This cover closes one side of a machine's cabinet, comes off for service, and lets out up to 100 m³/h of cooling air that a fan blows in. Heights are from the floor and distances from the cabinet's middle: two posts stand at 248 mm to front and rear, each with M4 threads at 285, 640 and 1,012 mm that may lie 1 mm out of place; the deck ends at 247 mm; and a bent hood, whose edge the cover must hide, reaches 265 mm forward, 268 mm back and 1,108 mm up, with upper corners of 45 mm outside radius. Paint mist and knocks are normal, and we need 120 a year.

A flat sheet does the job: 2 mm DC01, laser-cut and powder-coated red, with no bends. Its outline follows the hood, 533 mm wide with 45 mm upper corners, and starts 250 mm up, 3 mm clear of the deck.

Six holes of 6 mm take M4 screws. They leave 1 mm all round, as much as the threads may be out, so the cover goes on without filing. The screws need a flange to cover such a hole.

Air leaves through 18 slots of 110 x 7 mm, in two columns of nine between 360 and 536 mm up. Together they open about 137 cm², so 100 m³/h passes at 2 m/s, which costs the fan little pressure. The laser cuts them in the same run as the outline. The columns stay well inside the posts, and the sheet between them stays whole.

The model, in CadQuery:

```python
"""Side panel."""

import cadquery as cq

DECK_UNDER = 235
DECK_T = 12
DECK_TOP = DECK_UNDER + DECK_T
CAB_FRONT, CAB_REAR, CAB_TOP, CAB_R, SHEET = 200, 733, 1108, 45, 2
POST = 30
SKIN_HOLE = 6
PACKING = 3
POST_Y = (CAB_FRONT + SHEET + POST / 2, CAB_REAR - SHEET - PACKING - POST / 2)
PANEL_SCREW_Z = (285, 640, 1012)
CAB_MID, PANEL_BOTTOM = sum(POST_Y) / 2, DECK_TOP + 3

VENTS = [(x, 360 + 22 * k) for x in (-75, 75) for k in range(9)]

result = (
    cq.Workplane("XY")
    .box(CAB_REAR - CAB_FRONT, CAB_TOP - PANEL_BOTTOM, SHEET, centered=False)
    .translate((CAB_FRONT - CAB_MID, PANEL_BOTTOM, 0))
    .edges("|Z and >Y")
    .fillet(CAB_R)
    .faces(">Z")
    .workplane(origin=(0, 0, SHEET))
    .pushPoints(VENTS)
    .slot2D(110, 7)
    .cutBlind(-SHEET)
    .faces(">Z")
    .workplane(origin=(0, 0, SHEET))
    .pushPoints([(y - CAB_MID, z) for y in POST_Y for z in PANEL_SCREW_Z])
    .hole(SKIN_HOLE)
)
```
